The body side of a humanoid's left forearm needs a smooth cover, 150 a year and as many mirrored, which can be replaced after a fall. From the forearm's roll axis, with x forward, y outward and z up, an outer cover meets it at y = 0 and the elbow's cover ends at z = -0.1, with 130 degrees of turning between them either way; a metal frame has its inner face at y = 12, with M2.5 threads at (x 20, z -27) and (x -16, z -14). Inside, a warm 46 mm drive centred at z = -49 reaches y = -27.5, and a wrist support 28 mm wide reaches y = -30.5 and runs down to z = -126, while the wrist block pivots at z = -120 and sweeps 44.5 mm.

The frame to hold on to is on the far side of the forearm, past the drive. So this cover has two hollow posts, 7.9 mm across, which reach over the seam to the frame at y = 12. Their screws sit at the bottom and are reached from the body side. Three tapping screws, also driven from there, then hold the outer cover, whose visible face stays free of heads.

The wall is 2 mm and its outside lies at y = -32.8, just clear of the wrist support. At about z = -77 the cover stops short of the wrist block's sweep, and only a tongue 30 mm wide goes on over the support. The top edge leaves 0.8 mm to the elbow's cover. Four 4 mm holes vent the drive.

Long posts and a curved shell in one piece suit sintering in PA12, and this number pays for no mould.

The model, in CadQuery:

```python
"""Inner forearm cover left."""

import math

import cadquery as cq

FOREARM = 120
WALL = 2  # the wall of all covers
FOREARM_ROWS = [(0.9, 32, 32, 2.5), (24, 32.8, 34, 4.8), (70, 32.8, 34, 6.5), (FOREARM + 16, 32.8, 33, 6.5)]  # depth below the origin, half size along y and x, n
WRIST_SWEEP, TONGUE_HALF, TONGUE_TIP = 44.5, 15, 12


def section(place, half, wide, n):
    """The outline across Z at a depth: half its size along y, wide along x.
    n: 2 an ellipse, 3 full, 6 nearly square."""
    edges = []
    for high in (wide, -wide):
        turns = [k * math.pi / 200 for k in range(201)]
        unit = [(math.copysign(abs(math.cos(t)) ** (2 / n), math.cos(t)) * (k != 100), math.sin(t) ** (2 / n) * (k < 200)) for k, t in enumerate(turns)]
        fine = [(high * rise, half * across) for across, rise in unit]
        run = [0]
        for a, b in zip(fine, fine[1:]):
            run.append(run[-1] + math.dist(a, b))
        points = [fine[0]]
        for k in range(1, 14):
            s = run[-1] * k / 14
            i = max(j for j, length in enumerate(run) if length <= s)
            t = (s - run[i]) / (run[i + 1] - run[i])
            points.append(tuple(a + (b - a) * t for a, b in zip(fine[i], fine[i + 1])))
        points.append(fine[-1])
        speed = math.copysign(run[-1] / 14, high)
        edges.append(cq.Edge.makeSpline(
            [cq.Vector(x, y, -place) for x, y in points],
            tangents=[cq.Vector(speed, 0, 0), cq.Vector(-speed, 0, 0)],
            parameters=[float(k) for k in range(15)],
            scale=False,
        ))
    return cq.Wire.assembleEdges(edges)


def even(rows, count=14):
    """Rows at even steps, on curves that pass through the given ones and never overshoot them."""
    steps = [math.hypot(b[0] - a[0], max(abs(v - u) for u, v in zip(a[1:3], b[1:3]))) for a, b in zip(rows, rows[1:])]
    rates = [[(v - u) / h for u, v in zip(a, b)] for a, b, h in zip(rows, rows[1:], steps)]
    slopes = [rates[0], *([2 * p * q / (p + q) if p * q > 0 else 0 for p, q in zip(a, b)] for a, b in zip(rates, rates[1:])), rates[-1]]
    out = []
    for i in range(count):
        s, k = i * sum(steps) / (count - 1), 0
        while k < len(steps) - 1 and s > steps[k]:
            s, k = s - steps[k], k + 1
        t, h = s / steps[k], steps[k]
        out.append([
            (1 + 2 * t) * (1 - t) ** 2 * a + t * (1 - t) ** 2 * h * p + t * t * (3 - 2 * t) * b + t * t * (t - 1) * h * q
            for a, b, p, q in zip(rows[k], rows[k + 1], slopes[k], slopes[k + 1])
        ])
    return out


def forearm_body(w=0.0):
    """The smooth solid of the forearm. With w: the room inside a wall, which runs past both open ends."""
    rows, last = [], len(FOREARM_ROWS) - 1
    for k, (place, half, wide, n) in enumerate(FOREARM_ROWS):
        a, b = FOREARM_ROWS[max(k - 1, 0)], FOREARM_ROWS[min(k + 1, last)]
        length = b[0] - a[0]
        half -= w * math.hypot(1, (b[1] - a[1]) / length)
        wide -= w * math.hypot(1, (b[2] - a[2]) / length)
        if k == 0:
            place -= w / 4
        elif k == last:
            place += w / 4
        rows.append((place, half, wide, n))
    return cq.Workplane(obj=cq.Solid.makeLoft([section(*r) for r in even(rows)]))


def forearm_outline():
    """The inner half of the space within the outline of the cover, with its tongue at the wrist."""
    end, tip = WRIST_SWEEP - FOREARM, -FOREARM - TONGUE_TIP
    return (
        cq.Workplane("XZ")
        .polyline([
            (-50, 5), (-50, end - 4), (-TONGUE_HALF - 1, end - 1), (-TONGUE_HALF, tip),
            (TONGUE_HALF, tip), (TONGUE_HALF + 1, end - 1), (50, end - 4), (50, 5),
        ])
        .close()
        .extrude(50)
        .edges("|Y and <Z")
        .fillet(7)
        .edges("|Y")
        .edges(cq.selectors.BoxSelector((-TONGUE_HALF - 2, -60, end - 1.5), (TONGUE_HALF + 2, 10, end - 0.5)))
        .fillet(9)
    )


FOREARM_WEB = (12, 22)
FOREARM_TO_FRAME = [(20, -27), (-16, -14)]  # M2.5 ISO 4762
FOREARM_HALVES = [(27, -9), (28.7, -62), (-27, -9)]  # 2.2 tapping screws
FOREARM_VENTS = [(21, -55), (-21, -55), (-21, -28), (-28, -63)]

# The room inside the cover, in which its bosses stand
bosses = cq.Workplane("XZ").pushPoints(FOREARM_HALVES).circle(7 / 2).extrude(90)
room = forearm_body(WALL).cut(bosses)

cover = (
    forearm_body()
    .cut(room)
    .intersect(forearm_outline())
    .copyWorkplane(cq.Workplane("XZ", origin=(0, -40, 0)))
    .pushPoints(FOREARM_VENTS)
    .hole(4, 20)
    .copyWorkplane(cq.Workplane("XZ", origin=(0, -43, 0)))
    .pushPoints(FOREARM_HALVES)
    .cboreHole(2.6, 4.5, 40)
)

# The posts that reach across the seam to the frame
posts = (
    cq.Workplane("XZ", origin=(0, FOREARM_WEB[0], 0))
    .pushPoints(FOREARM_TO_FRAME)
    .circle((4.5 + 3.4) / 2)
    .extrude(90)
    .intersect(forearm_body(WALL / 2))
)

result = (
    cover.union(posts)
    .copyWorkplane(cq.Workplane("XZ", origin=(0, -50, 0)))
    .pushPoints(FOREARM_TO_FRAME)
    .cboreHole(2.9, 5, 50 + FOREARM_WEB[0] - 2.5)
)
```
